This arm carries the left wheel drive of a warehouse robot and lets it swing 3 degrees each way. The datum is the axle, at the arm's inner face; X runs rearward, Y up, Z inboard. Left is as seen from the robot's front. The motor's cap has a 55.9 mm spigot, 3 mm long, and six clearance holes on a 70 mm circle, two at Y = 0, with M4 threads in the housing behind them. A steel pivot tube with a 16 mm spigot sits at X = -104, Y = -39. An 8 mm upright spring guide stands at X = 62, 30 mm outboard. Its spring, 53 mm long, ends at Y = 27; rubber stops end at Y = -41 and -17. The chassis top is at Y = -49, with a window 14 mm wide from X = -120 to -80. The wheel hub turns 46 mm outboard. The wheel presses up to 300 N, 90 mm outboard. Yearly need: 1,000.

I cut the arm from 6 mm S235 and give it one bend, so plate and spring tab are one piece. The wheel's offset twists it: 300 x 87 = 26,000 N mm to the plate's middle. At the 28 mm wide pivot end that is 26,000/(0.29 x 28 x 6²) = 89 MPa.

The ring round the motor has a radius of 41 mm. It leaves 3.75 mm outside the screw holes and still clears the chassis by 2.5 mm at full droop. The pivot boss, 14 mm in radius, dips into the chassis window.

The tab's top is at Y = -26, where the spring ends, and its 6 mm thickness leaves 9 mm to each stop: 3 degrees at 166 mm from the pivot. It ends 43 mm outboard, 3 mm from the hub. Its 11 mm hole lets it swing round the guide.

CAD program (CadQuery, mm):

```python
"""Left swing arm."""

import math
import cadquery as cq

WHEEL_D = 150
AXLE_Z = WHEEL_D / 2
CAP_SCREW_R = 35
ARM_X = 75
ARM_T, ARM_RING, ARM_BOSS, TAB_Z, TAB_W, TAB_END = 6, 41, 14, 43, 34, 118
PIVOT_Y = -104
PIVOT_Z = 36
SPIGOT_D = 16
ARM_KNEE = (-80, 30.5)
SPRING_X = 105
SPRING_Y = 62


def polar(radius, degrees):
    return radius * math.cos(math.radians(degrees)), radius * math.sin(math.radians(degrees))


def make_right_swing_arm():
    """The left arm's mirror image: X runs rearward, Y up from the axle, Z outboard. The tab at the free end takes the spring."""
    pivot, tab = (PIVOT_Y, PIVOT_Z - AXLE_Z), TAB_Z - AXLE_Z
    root, far = tab + 2 * ARM_T, SPRING_Y + TAB_W / 2

    def on_boss(degrees):
        x, y = polar(ARM_BOSS, degrees)
        return pivot[0] + x, pivot[1] + y

    foot = (
        cq.Workplane("YZ", origin=(SPRING_Y, 0, 0))
        .moveTo(root + 8, 0)
        .lineTo(root, 0)
        .tangentArcPoint((tab, 2 * ARM_T), relative=False)
        .lineTo(tab, TAB_END - ARM_X)
        .lineTo(tab + ARM_T, TAB_END - ARM_X)
        .lineTo(tab + ARM_T, 2 * ARM_T)
        .tangentArcPoint((root, ARM_T), relative=False)
        .lineTo(root + 8, ARM_T)
        .close()
        .extrude(TAB_W / 2, both=True)
    )
    spring_hole = (
        cq.Workplane("XZ", origin=(SPRING_Y, tab + ARM_T, SPRING_X - ARM_X))
        .circle(11 / 2)
        .extrude(ARM_T)
    )

    boss = cq.Workplane("XY").center(*pivot).circle(ARM_BOSS).extrude(ARM_T)
    arm = (
        cq.Workplane("XY")
        .polyline([
            polar(ARM_RING, 125),
            on_boss(125),
            on_boss(293),
            (ARM_KNEE[0], ARM_KNEE[1] - AXLE_Z),
            polar(ARM_RING, 273),
        ])
        .close()
        .extrude(ARM_T)
    )
    spring_arm = (
        cq.Workplane("XY")
        .polyline([(0, root + 4), (far, root + 4), (far, 4), polar(ARM_RING, 62)])
        .close()
        .extrude(ARM_T)
    )

    return (
        cq.Workplane("XY")
        .circle(ARM_RING)
        .extrude(ARM_T)
        .union(arm)
        .union(boss)
        .union(spring_arm)
        .pushPoints([(0, 0)])
        .circle(56.2 / 2)
        .cutBlind(ARM_T)
        .pushPoints([pivot])
        .circle(SPIGOT_D / 2 + 0.1)
        .cutBlind(ARM_T)
        .polarArray(CAP_SCREW_R, 0, 360, 6)
        .circle(4.5 / 2)
        .cutBlind(ARM_T)
        .union(foot)
        .cut(spring_hole)
    )


right = make_right_swing_arm()

result = right.mirror("XY")
```
